A forearm pad on a gait trainer needs a seat on top of the frame's side post. Positions are from the post's middle.

- The post is a steel tube with a 3 mm wall. Its top is the open end, cut flat, 50.8 mm fore and aft and 101.6 across. The seat stays on it for good and must not stand out past its sides, where a cover fits.
- A round sleeve of 31.75 mm runs forward from the post, 29 mm outward of the middle. Its top is level with the post's, and may bear the seat as well.
- The pad is 231 mm long and reaches 79 mm to the rear. It has M5 threads 40 mm behind and 70 mm ahead, 3.7 mm toward the patient, and its screws come from below.
- A patient may lean on the pad's rear end with 300 N.
- Left and right sides are mirror images; 200 pieces a year in all.

The post's top and the sleeve's top are level, so one flat piece can rest on both. I laser-cut it from 3.04 mm S235 sheet. With no fold and no countersink it can be turned over, and the same piece serves left and right.

It is 97.6 mm wide, 2 mm inside the post on each side, which leaves an edge to weld along. It runs from 52 mm behind the post's middle to 85 mm ahead, so both 5.5 mm screw holes lie clear of post and sleeve, where a key reaches them from below.

The worst load is at the pad's rear end, 54 mm behind the post: 300 N × 0.054 m = 16 N·m. The section's modulus is 97.6 × 3.04² / 6 = 150 mm³, so the plate sees about 107 MPa, less than half its yield. The corners are rounded to 10 mm.

CAD program (CadQuery, mm):

```python
"""Arm plate. The origin is over the side post's middle."""

import cadquery as cq

SHEET = 3.04
HEAVY_PLATE = 7.94
CLEAR = {3: 3.4, 4: 4.5, 5: 5.5, 6: 6.6, 8: 9, 10: 11}
JOINT_Y = 222                                             # from the frame's middle to the face of a pad on the post's inner side
SIDE_X = 620
SIDE_POST_W = 101.6
SIDE_POST_Y = JOINT_Y + HEAVY_PLATE + SIDE_POST_W / 2
SIDE_OUT = SIDE_POST_Y + SIDE_POST_W / 2
ARM_PLATE_X = (568, 705)
ARM_PAD_SCREWS = (580, 690)
ARM_SCREW_Y = 277

ARM_PLATE_Y = (JOINT_Y + HEAVY_PLATE + 2, SIDE_OUT - 2)

length = ARM_PLATE_X[1] - ARM_PLATE_X[0]
width = ARM_PLATE_Y[1] - ARM_PLATE_Y[0]

result = (
    cq.Workplane("XY")
    .center(sum(ARM_PLATE_X) / 2 - SIDE_X, 0)
    .box(length, width, SHEET)
    .edges("|Z")
    .fillet(10)
    .cut(
        cq.Workplane("XY")
        .pushPoints([(x - SIDE_X, ARM_SCREW_Y - SIDE_POST_Y) for x in ARM_PAD_SCREWS])
        .circle(CLEAR[5] / 2)
        .extrude(SHEET, both=True)
    )
)
```
